When a hard drive stops, its six heads must leave the disks and rest beside them. This piece lifts and holds them. Datum: the arms' pivot axis, x along the parked arms, y the way they swing in, z from the piece's seat.

- Disks: 95 mm across, 1.27 thick, centred at (30.5, 48.7), at z 3.4, 7.9 and 12.4. They are fitted first.
- Each head has a lift tab, 0.6 mm wide, ending at x 57.6. It flies 1.4 mm from the disk's mid-plane.
- Sliders: x 49.4 to 50.6. Parked pairs mustn't knock together.
- Heads must land about 2 mm inside the rim.
- Fixing: an M2 screw with a 5 mm washer at (53, −10). Metal dowels, 3.4 mm across and 1.55 high, stand there and at (47, −20).
- Room: x up to 60.5, z up to 16.
- It must hold through 250 g, and wear without dust.
- 500,000 a year.

Tabs slide over it at each start and stop, so I mould it in acetal, which slides and wears well. A slide in the tool forms fingers, blades and slots.

- **Fingers:** one straddles each disk's rim in a 1.77 mm slot, 0.25 mm clear on each face. Its slopes let the tabs down so that the heads land about 2 mm inside the rim. A hump beside the parking place keeps the tabs there.
- **Blades:** they reach in to x 48.8, between the parked sliders of each pair.
- **Fitting:** the disks are in the way from above, so the ramp is set down outside the rims and slid 2.2 mm inwards. Its dowel holes are slots for that.
- **Fixing:** acetal creeps under a screw. The washer therefore crushes three small ribs by 0.2 mm and then bears on the metal dowel. It lies in a cup, which stops the ramp from sliding back.

The model, in FreeCAD:

```python
"""Ramp. It straddles the platters' rim, and sets the heads down 2 inside it"""

import FreeCAD as App
import Part
from FreeCAD import Vector
from math import cos, degrees, radians, sin, tan

DOWEL_D = 3.4
SPINDLE = (0, 51)
DISK_D = 95
DISK_T = 1.27
DISK_PITCH = 4.5
STACK_MID = 15.2
DISKS = [STACK_MID + k * DISK_PITCH for k in (-1, 0, 1)]
PIVOT = (13, 107)
PARK = 199
ARM_T = 1.5
HEAD_AT = 50
SLIT = DISK_PITCH - ARM_T
RAMP_SEAT, RAMP_WALL, RAMP_SPAN, RAMP_REACH, RAMP_FOOT_T, RAMP_SLOT, RAMP_SLIDE = 7.3, (58.3, 60), (-4, 9.8), 55.8, 1.6, DISK_T + 0.5, 2.2
RAMP_SCREW = (53, -10)
RAMP_PEG = (47, -20)
CUP_D, CUP_BORE, CUP_FLOOR, CUP_TOP, CRUSH = 6.8, 5.2, 1.3, 2, 0.2  # for an ISO 7089 M2 washer
RAMP_RIB = [(58.2, -7), (55.9, -13.3), (57.4, -13.8), (59.5, -7.5)]
RAMP_FOOT = [(60, -4), *RAMP_RIB[:1:-1], (49.5, -23.3, 2.5), (43.6, -23.3, 2.5), (43.6, -14.5, 2.5), (49.5, -4.6, 2), (58.5, -4)]
RAMP_LIFT = [(-3, -0.25), (-1.5, 0.2), (1, 0.2), (2, 0.3), (RAMP_SPAN[1] - 2, 0.3), (RAMP_SPAN[1], -0.25)]  # along the swing, over the flying tab
DRAFT = 0.6
UP = Vector(0, 0, 1)


def prism(points, height, draft=0):
    """A solid that stands on (x, y) or (x, y, corner radius), anticlockwise, and narrows by the draft."""
    inset = height * tan(radians(draft))
    rise = UP * height
    corners = [Vector(p[0], p[1], 0) for p in points]
    sides, floor, roof = [], [], []
    uprights = []  # one (foot, head) at a sharp corner, three around an arc
    for i, at in enumerate(corners):
        radius = points[i][2] if len(points[i]) > 2 else 0
        before = (at - corners[i - 1]).normalize()
        after = (corners[(i + 1) % len(corners)] - at).normalize()
        axis = before.cross(after)
        start, end = UP.cross(before), UP.cross(after)  # both point inward
        mitre = (start + end) * (1 / (1 + start.dot(end)))
        if radius == 0 and axis.z > 0:
            uprights.append([(at, at + mitre * inset + rise)])
            continue
        # a rounded corner, or a hollow one that opens into a cone
        centre = at + mitre * radius
        fan = [start, (start + end).normalize(), end]
        posts = [(centre - n * radius, centre + n * (inset - radius) + rise) for n in fan]
        uprights.append(posts)
        sides.append(Part.makeLine(*posts[0]).revolve(centre, axis, degrees(before.getAngle(after))))
    for i, posts in enumerate(uprights):
        (a, b), (c, d) = uprights[i - 1][-1], posts[0]
        sides.append(Part.Face(Part.makePolygon([a, c, d, b, a])))
        floor.append(Part.makeLine(a, c))
        roof.append(Part.makeLine(b, d))
        if len(posts) > 1:
            feet, heads = zip(*posts)
            if len(points[i]) > 2:
                floor.append(Part.Arc(*feet).toShape())
            roof.append(Part.Arc(*heads).toShape())
    caps = [Part.Face(Part.Wire(edges)) for edges in (floor, roof)]
    return Part.Solid(Part.Shell(sides + caps))


def slot(x, y, length, radius, height):
    """An upright slot that runs from (x, y) towards +y."""
    a, b = Vector(x + radius, y, 0), Vector(x + radius, y + length, 0)
    c, d = Vector(x - radius, y + length, 0), Vector(x - radius, y, 0)
    wire = Part.Wire([
        Part.makeLine(a, b),
        Part.Arc(b, Vector(x, y + length + radius, 0), c).toShape(),
        Part.makeLine(c, d),
        Part.Arc(d, Vector(x, y - radius, 0), a).toShape(),
    ])
    return Part.Face(wire).extrude(UP * height)


def across_y(half):
    return half + [(x, -y, *rest) for x, y, *rest in half[::-1]]


def turned(point, angle, about=(0, 0)):
    c, s = cos(radians(angle)), sin(radians(angle))
    return about[0] + point[0] * c - point[1] * s, about[1] + point[0] * s + point[1] * c


RAMP_SPINDLE = turned((SPINDLE[0] - PIVOT[0], SPINDLE[1] - PIVOT[1]), -PARK)
RAMP_COLLAR = RAMP_SEAT + RAMP_FOOT_T - 0.05  # the ramp's screw bears on this metal, and only nips the plastic
CRUSH_TOP = RAMP_COLLAR + CRUSH
HEAD_GAP, BEAM_T = (SLIT - DISK_T) / 2, 0.1  # from an arm's face to its platter

(inner, outer), (tail, nose) = RAMP_WALL, RAMP_SPAN
flying = DISK_T / 2 + HEAD_GAP - BEAM_T  # from a platter's middle to the lift tab
platters = [z - RAMP_SEAT for z in DISKS]

ramp = prism(RAMP_FOOT[::-1], RAMP_FOOT_T)

# the washer lies in a cup, and keeps the ramp from sliding back
cup = Part.makeCylinder(CUP_D / 2, CUP_TOP - RAMP_FOOT_T, Vector(*RAMP_SCREW, RAMP_FOOT_T))
bore = Part.makeCylinder(CUP_BORE / 2, CUP_TOP - CUP_FLOOR, Vector(*RAMP_SCREW, CUP_FLOOR))
ramp = ramp.fuse(cup).cut(bore)

# the washer crushes three ribs until it meets the dowel; drawn uncrushed
rib = Part.makeBox(
    1.2, 0.8, CRUSH_TOP - RAMP_SEAT - CUP_FLOOR,
    Vector(RAMP_SCREW[0] + (DOWEL_D + CUP_BORE) / 4 - 0.6, RAMP_SCREW[1] - 0.4, CUP_FLOOR),
)
crushed = [rib.rotated(Vector(*RAMP_SCREW, 0), UP, angle) for angle in (180, 270, 0)]
ramp = ramp.multiFuse(crushed)

# it slides over the rim on two dowels
slots = [slot(x, y, RAMP_SLIDE, (DOWEL_D + 0.06) / 2, CUP_TOP) for x, y in (RAMP_SCREW, RAMP_PEG)]
ramp = ramp.cut(slots)

# the wall runs on as a rib, past the screw
wall = prism(
    [(outer, tail), (outer, nose + 0.4, 0.4), (inner, nose + 0.4, 0.4), (inner, tail), *RAMP_RIB],
    DISKS[-1] + 2.4 - RAMP_SEAT,
    DRAFT,
)
ramp = ramp.fuse(wall)

# a finger for each platter, with a hump that keeps the tabs parked
finger = across_y([(y, flying + lift) for y, lift in RAMP_LIFT])
fingers = [
    Part.Face(Part.makePolygon([Vector(RAMP_REACH, y, z + h) for y, h in [*finger, finger[0]]]))
    .extrude(Vector(inner + 0.5 - RAMP_REACH, 0, 0))
    for z in platters
]
ramp = ramp.multiFuse(fingers)

# blades that keep the parked sliders apart
half = (DISK_T - 0.1) / 2
blade = prism(
    [(-half, -2, 0.4), (half, -2, 0.4), (half, 2, 0.4), (-half, 2, 0.4)],
    RAMP_REACH - HEAD_AT + 1.2,
    DRAFT,
).rotated(Vector(0, 0, 0), Vector(0, 1, 0), -90)
blades = [blade.translated(Vector(RAMP_REACH, 0, z)) for z in platters]
ramp = ramp.multiFuse(blades)

disks = [
    Part.makeCylinder(DISK_D / 2 + 0.4, RAMP_SLOT, Vector(*RAMP_SPINDLE, z - RAMP_SLOT / 2))
    for z in platters
]
ramp = ramp.cut(disks)

result = ramp.removeSplitter()
Part.show(result)
```
